A mobile robot's battery has to stay put when the robot bumps over door sills, and still come out for service. Please design the piece that holds it down; two are used side by side on each robot, 600 a year.

The battery is 100 mm long, 130 mm wide and 92 mm high, weighs 2.3 kg and has 4 mm rounded edges. It lies on foam pads 5 mm thick, stuck to a 12.7 mm steel floor plate that can be tapped. The foam should be squeezed by 1.5 mm. Rubber stops already hold the battery lengthwise, so your piece holds it sideways and down. Allow for 3 g upward, which is 68 N on the pair.

Battery and holders lift out through an opening 176 mm wide, centred on the battery. Screws must be reached from above.

A bent strap over the battery does both jobs with one flat blank. I use 5052-H32 sheet, 1.52 mm thick and 20 mm wide, because it takes a 2 mm inside bend without cracking. It is cut by laser and bent four times, the feet first and then the legs.

The inside is 131.5 mm wide, 0.75 mm clear of the battery on each side. It is 92 + 5 − 1.5 = 95.5 mm high, so screwing the feet down squeezes the foam by the right amount with no adjustment.

Each foot reaches 20 mm out from the inside face and has a 4.5 mm hole, 79.5 mm from the middle. That is 12 mm outside the leg, so a key comes straight down to the M4 screw. Over the feet the strap measures 171.5 mm and passes the opening. In a 3 g bump a leg pulls with 17 N, which bends the foot with 17 × 12.2 / (20 × 1.52² / 6) = 27 MPa, far below the sheet's yield.

CAD program (CadQuery, mm):

```python
"""Battery strap."""

import cadquery as cq

CLEARANCE = {2: 2.4, 2.5: 2.9, 3: 3.4, 4: 4.5, 5: 5.5}
SHEET_T = 1.52
BEND_R = 2
BATTERY = (100, 130, 92)
BATTERY_PLAY = 0.75
STRAP_W = 20
STRAP_FOOT = 20
FOAM_T = 5
FOAM_SQUEEZE = 1.5

STRAP_HALF, STRAP_H = BATTERY[1] / 2 + BATTERY_PLAY, BATTERY[2] + FOAM_T - FOAM_SQUEEZE
STRAP_SCREW_Y = STRAP_HALF + STRAP_FOOT - 6.25

half, high, t, r = STRAP_HALF, STRAP_H, SHEET_T, BEND_R
side = (
    cq.Workplane("YZ")
    .moveTo(0, high)
    .lineTo(half - r, high)
    .tangentArcPoint((r, -r))
    .lineTo(half, r + t)
    .tangentArcPoint((r + t, -r - t))
    .lineTo(half + STRAP_FOOT, 0)
    .lineTo(half + STRAP_FOOT, t)
    .lineTo(half + t + r, t)
    .tangentArcPoint((-r, r))
    .lineTo(half + t, high - r)
    .tangentArcPoint((-r - t, r + t))
    .lineTo(0, high + t)
    .close()
    .extrude(STRAP_W / 2, both=True)
)
strap = (
    side.union(side.mirror("XZ"))
    .copyWorkplane(cq.Workplane("XY", origin=(0, 0, t)))
    .pushPoints([(0, -STRAP_SCREW_Y), (0, STRAP_SCREW_Y)])
    .hole(CLEARANCE[4], t)
)

result = strap
```
